Weld current must not leak from a gun's copper arm holder into the aluminium plate that carries it. We need a barrier between the two. Measured from the arm's axis, the holder's foot reaches from Y −56 to 66 and is 124 wide, with corner radii of 6 below and 20 above. The arm, 65 across, ends flush with the foot. A live brass water fitting, 36 across, passes through on the axis. Four M10 screws at Y −20 and 45, Z ±46 clamp everything with about 100 kN in total. They thread into the aluminium plate; separate bushes insulate them from the holder. The voltage is about 10 V, but cooling water and metal dust settle here. The joint must stay stiff under a 6 kN weld force. Screw heads lie below Y −59. 3,000 needed yearly.

At 10 V almost any thickness insulates. What matters is creep under the screws and dirt bridging the edge. Phenolic laminate is stiff and keeps its thickness: 100 kN over about 11,000 mm² of foot is only 9 MPa. A soft plastic would creep and let the screws go slack.

The plate is milled from 4 mm sheet. Its outline follows the foot but stands out 2 mm all round, so dust has to bridge a step as well as the thickness. At the bottom it ends at Y −58, just clear of the screw heads. That is the weak spot: the heads touch the aluminium and stand 8 mm high, above this plate's face, so beside the nearest two dust has only 3.5 mm to bridge from the foot. That gap must be kept clean.

The centre hole is 37 mm, close round the water fitting, so the plate also covers the arm's end face. Four 11 mm holes pass the screws.

CAD program (OpenSCAD, mm):

```openscad
// Insulating plate. X runs along the arm's axis from the gun's mounting face, so the plate lies at X 200 to 204, with the holder's foot on its face at 204.

$fn = 96;
eps = 0.5;

CLEARANCE = 11;  // for M10
GUN_FRONT = 200;
INSULATOR = 4;
ARM_ROOT = GUN_FRONT + INSULATOR;
HOLDER = [-56, 66, 124];  // y from, to, wide
HOLDER_BOLTS = [for (y = [-20, 45], z = [46, -46]) [y, z]];
HEADER_D = 36;

// Sketches lie in Y and Z, and their height runs along X.
module front(x) {
    translate([x, 0, 0]) rotate([90, 0, 90]) children();
}

module drilled(points, diameter, depth) {
    for (point = points)
        translate([point[0], point[1], -depth])
            cylinder(d = diameter, h = depth + eps);
}

module holder_outline(margin = 0) {
    low = HOLDER[0] - margin;
    high = HOLDER[1] + margin;
    side = HOLDER[2] / 2 + margin;
    foot_r = 6 + margin;
    top_r = 20 + margin;
    hull()
        for (way = [-1, 1]) {
            translate([low + foot_r, way * (side - foot_r)]) circle(foot_r);
            translate([high - top_r, way * (side - top_r)]) circle(top_r);
        }
}

front(ARM_ROOT)
    difference() {
        translate([0, 0, -INSULATOR])
            linear_extrude(INSULATOR) holder_outline(2);

        // water header
        drilled([[0, 0]], HEADER_D + 1, INSULATOR + 0.5);

        // screws
        drilled(HOLDER_BOLTS, CLEARANCE, INSULATOR + 1);
    }
```
